On each flank of a warehouse robot an emergency stop button sits in a narrow recessed wall. A plate goes under the button to protect the paint from hands and to give a flat field for a marking. Take the button's centre as datum.
- The button has a 22 mm threaded body, a 29 mm collar and a 33 mm head. A ring nut pulls it against the wall from behind.
- The wall is 2 mm painted steel with a 22.4 mm hole.
- It is flat up to 28 mm above, 31 mm below and 28 mm to one side, where it bends away. To the other side it stays flat for over 100 mm.
- The marking is 35 × 35 mm and must stay clear of the button's head.
- People strike the button hard. 300 plates a year.

The wall bends 28 mm from the button on one side, so the marking has to go on the other and the plate is lopsided. It reaches 26 mm towards the bend and 58 mm the other way. Past the head's 16.5 mm radius that leaves a field about 41 mm long. With a height of 46 mm, the marking fits and the plate stays 5 mm below the wall's upper edge.

The button's own collar and nut clamp it through a 22.4 mm hole, so it needs no screws. It lies flat on the wall, which takes the blow, so 1.5 mm is enough.

I choose brushed 304 stainless, because it needs no paint: its bare edges don't rust under hands. It is laser-cut with 4 mm corner radii and tumbled, so no edge cuts a hand that misses the button.

Bare steel misses one need: the ground behind an emergency stop's red head should be yellow (ISO 13850). So before it is fitted, the plate gets a yellow polyester film on its face, 82 × 44 mm with 3 mm corner radii, and with a 30 mm hole that clears the button's collar, which thus still clamps on steel. The film carries the marking: beside the head it is 40.5 mm long and 44 mm high, enough for 35 × 35 mm. It can be renewed when it wears, with the button taken out, as the 33 mm head doesn't pass its hole. The model below is the steel plate, without the film.

The model, in FreeCAD:

```python
"""Stop plate."""

import FreeCAD as App
import Part
from FreeCAD import Vector

t = 1.5

plate = Part.makeBox(84, 46, t, Vector(-16 - 84 / 2, -46 / 2, 0))  # the upper face gets a yellow film, 82 x 44 with a hole of 30
corners = [e for e in plate.Edges if e.BoundBox.ZLength > t / 2]
plate = plate.makeFillet(4, corners)
plate = plate.cut(Part.makeCylinder(11.2, t + 2, Vector(0, 0, -1)))

result = plate
Part.show(result)
```
